The electronics bay of a drone hangs from its hub on four pillars, which also pass the landing gear's load upward. Please design the pillar. Heights are from the top of the bay's floor.

- At +38 mm: underside of the hub plate, with a fixed M4 stud that projects 10 mm downward.
- On the floor: a 2 mm plastic tab of the hull, with a 9.3 mm hole. It must be held, but the clamping force has to go into the metal floor.
- Below: floor and carrier, each 2 mm thick with a 6.3 mm hole, then a landing-gear beam with a recess 6.3 mm wide and 2.5 mm deep. The pillar has to line all three up.
- An M4 screw comes up through the beam and ends at +7 mm.

Each pillar takes up to 280 N in a hard landing. Stay within 9 mm of its axis. 480 a year.

I make the pillar from 10 mm hexagon bar in 6061, so that a spanner can turn it onto the stud. One turning operation gives the lower end its two steps.

The first step is 9 mm across and 2 mm high. It passes through the hull's tab and bears on the floor, while the hexagon's shoulder just holds the tab down. The clamping force therefore runs through metal, and the plastic cannot creep and slacken the joint.

The second step is a 6 mm pilot, 6 mm long. It passes the floor and the carrier and enters the beam by 2 mm, which lines up all three without dowels. Its chamfered tip helps when the stack is dropped on.

Both ends are drilled 18 mm and tapped M4 for 15 mm. The lower screw engages 13 mm, and 8 mm of solid bar remains between the holes.

The model, in OpenSCAD:

```openscad
// Hub spacer. Its step passes the hull's tab and bears on the floor; its pilot locates floor, carrier and landing gear.

$fn = 96;

M4 = 4;
M4_CORE = 3.3;
LEAD_IN = 0.4;
HUB_GAP = 20;
LOWER_T = 2;
LOWER_Z = -HUB_GAP / 2 - LOWER_T;
WALL = 2;
HEXAGON = 10;
SPACER_STEP_D = 9;
PILOT_D = 6;
PILOT_L = 6;
HEX_THREAD = 15;
HEX_DRILL = 18;
FLOOR_Z = -50;
SPACER_L = LOWER_Z - FLOOR_Z;
EPS = 0.01;

// From the pilot's tip up into the hexagon.
module spacer_nose() {
    pilot = PILOT_D / 2;
    step = SPACER_STEP_D / 2;
    rotate_extrude()
        polygon([
            [0, -PILOT_L],
            [pilot - LEAD_IN, -PILOT_L],
            [pilot, LEAD_IN - PILOT_L],
            [pilot, 0],
            [step, 0],
            [step, WALL + EPS],
            [0, WALL + EPS]
        ]);
}

// A drilled and threaded M4 hole, down from the origin.
module threaded_hole() {
    translate([0, 0, -HEX_DRILL])
        cylinder(d = M4_CORE, h = HEX_DRILL + EPS);
    translate([0, 0, -HEX_THREAD])
        cylinder(d = M4, h = HEX_THREAD + EPS);
}

difference() {
    union() {
        translate([0, 0, WALL])
            cylinder(d = HEXAGON / cos(30), h = SPACER_L - WALL, $fn = 6);
        spacer_nose();
    }
    translate([0, 0, SPACER_L])
        threaded_hole();
    translate([0, 0, -PILOT_L])
        mirror([0, 0, 1])
            threaded_hole();
}
```
